A desktop robot's turret turns on a thin ball bearing. The bearing's inner ring sits on a fixed hub, and this part holds it down there.

Datum: the turning axis and the ring's upper face, z = 0.

- The inner ring has a 50 mm bore and may be touched out to 53 mm diameter.
- The hub's top face is at z = -0.3. It has four M3 threads on a 33 mm circle.
- An 8 mm shaft with a key that rises 5.2 mm from the axis is lowered through the middle at assembly.
- The turret turns above and around the part: a flat ceiling at z = 4, a wall of 54.5 mm diameter.
- The arm's tilting moment is up to 4.5 N m.
- Dry indoor use; 400 a year.

The cap must press on the ring and not on the hub, and stay under a turning ceiling 4 mm up. A flat disc does both, because the hub already lies 0.3 mm lower. It is laser-cut from 3 mm 6061-T6 sheet, then drilled, countersunk and anodised.

- The 53 mm outside gives a 1.5 mm wide land on the ring and 0.75 mm to the turning wall.
- The 3 mm thickness leaves 1 mm above. The four M3 screws are countersunk, so no head uses that millimetre.
- The 14 mm bore passes the shaft's key with more than 1.5 mm to spare.

The moment lifts one edge with about 4.5 N m / 0.05 m = 90 N. That acts 9 mm outside the screw circle. Each screw holds a 26 mm wide strip, of which its countersink leaves 19 mm, so the sheet bends with 90 x 9 / (19 x 3² / 6) = 28 MPa, far below yield.

The screws' own pull bends the cap far more, because the hub gives no support under them. At 0.2 N m each pulls with about 0.2 / (0.2 x 0.003) = 330 N, ample against the 90 N. The disc then dishes like a ring: the edge of its bore sees 6 x 4 x 330 x 9 / (2π x 3² x 7 x ln(26.5 / 7)) = 135 MPa, under the sheet's yield of 240 MPa. That edge also sinks most: the disc tilts by 0.0091 rad, which over the 18.5 mm from the land makes 0.17 mm of the 0.3 mm. Low friction can raise the pull by half, and both still hold, with 203 MPa and 0.25 mm. So the screws are tightened to 0.2 N m, no further, and secured with medium threadlocker. At about 1 N m, usual for M3, the cap would stay bent and press on the hub.

CAD program (build123d, mm):

```python
"""Bearing cap."""

import math
from build123d import *

CLEAR = {3: 3.4, 4: 4.5}
SINK = {3: 6.72, 4: 8.96, 5: 11.2}  # heads of ISO 10642
SLEW_INNER = 53
BASE_PCD = 33
BASE_CLOCK = 22.5
CAP_T, CAP_BORE = 3, 14


def polar(r, angle, centre=(0, 0)):
    return (centre[0] + r * math.cos(math.radians(angle)), centre[1] + r * math.sin(math.radians(angle)))


def bolt_circle(d, start=0):
    return [polar(d / 2, start + 90 * k) for k in range(4)]


def facing(points, z, up=True):
    """Places on a face at height z that looks up or down."""
    return [Location((*p, z), (0 if up else 180, 0, 0)) for p in points]


def countersunk(places, m, depth):
    with Locations(*places):
        CounterSinkHole(CLEAR[m] / 2, SINK[m] / 2, depth, 90)


CAP_SCREWS = bolt_circle(BASE_PCD, -BASE_CLOCK)


def cap_outline():
    with BuildSketch() as outline:
        Circle(SLEW_INNER / 2)
        Circle(CAP_BORE / 2, mode=Mode.SUBTRACT)
    return outline.sketch


with BuildPart() as cap:
    extrude(cap_outline(), amount=CAP_T)
    countersunk(facing(CAP_SCREWS, CAP_T), 3, CAP_T)

result = cap.part
```
